- A linear axis has an aluminium base, 1,862 mm long, with a channel down its middle. This part is the track for one row of balls along one wall of that channel.
- Seat in the wall: 12 mm high and 4 mm deep, over the full length.
- Balls: 4.762 mm in diameter. Their centres run at the seat's mid-height, 5.5 mm from its floor.
- The slider's own track faces this one and comes to 0.5 mm from the ball centres.
- The balls must hold the slider up, down and sideways, without play: they are to be 0.004 mm larger than the room between opposite flanks.
- Worst ball: about 25 N up or down, rolling, before preload.
- Sawdust about; the track is greased.
- 1,000 a year.

A ball that must carry in every direction needs two flanks in each track, so the groove is a V with flats at 45 degrees, which are simple to grind. The 25 N becomes 35 N square to a flank and about 2,500 MPa at the contact. Aluminium can't take that, so the track is a separate bar of 100Cr6 with its groove induction-hardened.

The bar is 5 mm thick, which brings its face to 0.5 mm from the ball centres and leaves 1 mm between the two tracks. The groove's depth follows: 4.758 / √2 − 0.5 = 2.864 mm. A round relief at the root, 3.1 deep, keeps the ground flats clear of a sharp corner and leaves 1.9 mm of steel behind it.

The bar is milled, hardened, then ground on back, edges and groove. It is 12.04 high, so it presses into the 12 mm seat. Bevels of 2 mm beside the groove let the wall's edges be rolled down over it, with no screw holes in the track.

The part in CadQuery (millimetres):

```python
"""Base raceway, along x about its middle.

It is drawn lying on its back: the grooved face lies on z = 0 and looks up, and its height in the wall runs along y.
"""

import math
import cadquery as cq

LEAD_IN = 0.5
BASE_L = 1862
BALL_D = 4.762
PRELOAD = 0.004  # a ball is so much larger than the room between opposite flanks; each slider gets its gauge, in steps of 0.002
RACE_H, RACE_T, RACE_PRESS = 12, 5, 0.04  # ground on its back and edges, and pressed sideways into a milled seat
RACE_BEVEL = 2  # a bead on each side of the seat is then rolled down on to these bevels
RACE_GAP = 1  # between the faces of two raceways
GROOVE_DEPTH = (BALL_D - PRELOAD) / math.sqrt(2) - RACE_GAP / 2  # four-point contact on two ground flats at 45 degrees, in place of a gothic arch
ROOT_D, ROOT_DEPTH = 2, 3.1
length = BASE_L

race = (
    cq.Workplane("XY", origin=(0, 0, -RACE_T))
    .box(length, RACE_H + RACE_PRESS, RACE_T, centered=(True, True, False))
    .edges("|X and <Z")
    .chamfer(LEAD_IN)
    .edges("|X and >Z")
    .chamfer(RACE_BEVEL)
)
groove = cq.Workplane("YZ").polygon(4, 2 * GROOVE_DEPTH).extrude(length / 2, both=True)
root = (
    cq.Workplane("YZ")
    .center(0, ROOT_D / 2 - ROOT_DEPTH)
    .circle(ROOT_D / 2)
    .extrude(length / 2, both=True)
)

result = race.cut(groove).cut(root)
```
